- Right side of a small music box: one bearing of the lid, and the way out for the crank.
- Datum: the front bottom corner; y to the rear, z up, in mm. The side is 51 deep, with its top flush with the shut lid at z = 36.5.
- Front and rear walls, 3.6 thick, outer faces at y = 0 and 51: each has four fingers, 4.6 high and 3.6 long, 8.4 apart about z = 16.8.
- Floor, 3.6 thick, at z = 0: four tabs 5 wide and 3.6 long, 11 apart about y = 25.5.
- Lid: a tab of 4 x 3.6 section turns about y = 41.7, z = 34.7.
- Crank: 2 mm wire at y = 39.3, z = 21.75. It is already fitted, with its 3 mm bends and a knob 6 across and 9 long, when this wall goes on.
- Load: 0.4 N at the pivot, if the box is lifted by its lid.
- 100,000 a year.

Two round holes decide this panel. The lid's tab measures 5.38 mm across its diagonal, so it turns in a 5.8 mm hole. That hole would break through the wall's top edge: it reaches z = 37.6 and the edge is at 36.5. A round ear of 5.3 mm radius therefore rises to 40 mm and keeps 2.4 mm of wood all round, plenty for 0.4 N.

The crank hole is 8 mm, not a close fit on the 2 mm wire, because the 6 mm knob and the bends have to pass through it. The wall carries no part of the shaft's load.

The material is 3.6 mm plywood, as thick as the fingers and tabs are long, so these end flush outside. The laser cuts the slots and notches 0.25 mm wider than the fingers and tabs, for glue.

The model, in OpenSCAD:

```openscad
// Right wall, laid flat: x is the brief's y, y is the brief's z, and z runs through the sheet to the outer face.

$fn = 96;

PLY = 3.6; // sold with black faces
DEPTH = 51;
HEIGHT = 36.5;
FINGERS = 4;
FINGER_W = 4.6;
FINGER_PITCH = 8.4;
FINGER_MID = 16.8;
TABS = 4;
SHORT_TAB_W = 5;
SHORT_TAB_PITCH = 11;
GLUE_PLAY = 0.25;
EAR_R = 5.3;
EAR_HOLE_D = 5.8;
HINGE_Y = 41.7;
HINGE_Z = HEIGHT - PLY / 2;
CRANK_HOLE_D = 8; // the knob passes through it
MOVEMENT_AT = [43.2, 26.3, PLY];
DRUM_Z = 10.6;
SHAFT_Y = 13;
MODULE = 0.3;
WHEEL_TEETH = 45;
ADDENDUM = 0.2;
WHEEL_R = MODULE * WHEEL_TEETH / 2;
WIRE_D = 2; // the crank's wire
SHAFT_Z = DRUM_Z + WHEEL_R + WIRE_D / 2 - ADDENDUM;
EPS = 0.01;

module fingers() {
    w = FINGER_W + GLUE_PLAY;
    for (x = [-EPS, DEPTH - PLY], i = [0 : FINGERS - 1])
        translate([x, FINGER_MID + (i - (FINGERS - 1) / 2) * FINGER_PITCH - w / 2])
            square([PLY + EPS, w]);
}

module tabs() {
    w = SHORT_TAB_W + GLUE_PLAY;
    for (i = [0 : TABS - 1])
        translate([DEPTH / 2 + (i - (TABS - 1) / 2) * SHORT_TAB_PITCH - w / 2, -EPS])
            square([w, PLY + EPS]);
}

module left_wall() {
    difference() {
        union() {
            square([DEPTH, HEIGHT]);
            translate([HINGE_Y, HINGE_Z]) circle(r = EAR_R);
        }
        translate([HINGE_Y, HINGE_Z]) circle(d = EAR_HOLE_D);
        fingers();
        tabs();
    }
}

linear_extrude(height = PLY)
    difference() {
        left_wall();
        translate([MOVEMENT_AT[1] + SHAFT_Y, MOVEMENT_AT[2] + SHAFT_Z])
            circle(d = CRANK_HOLE_D);
    }
```
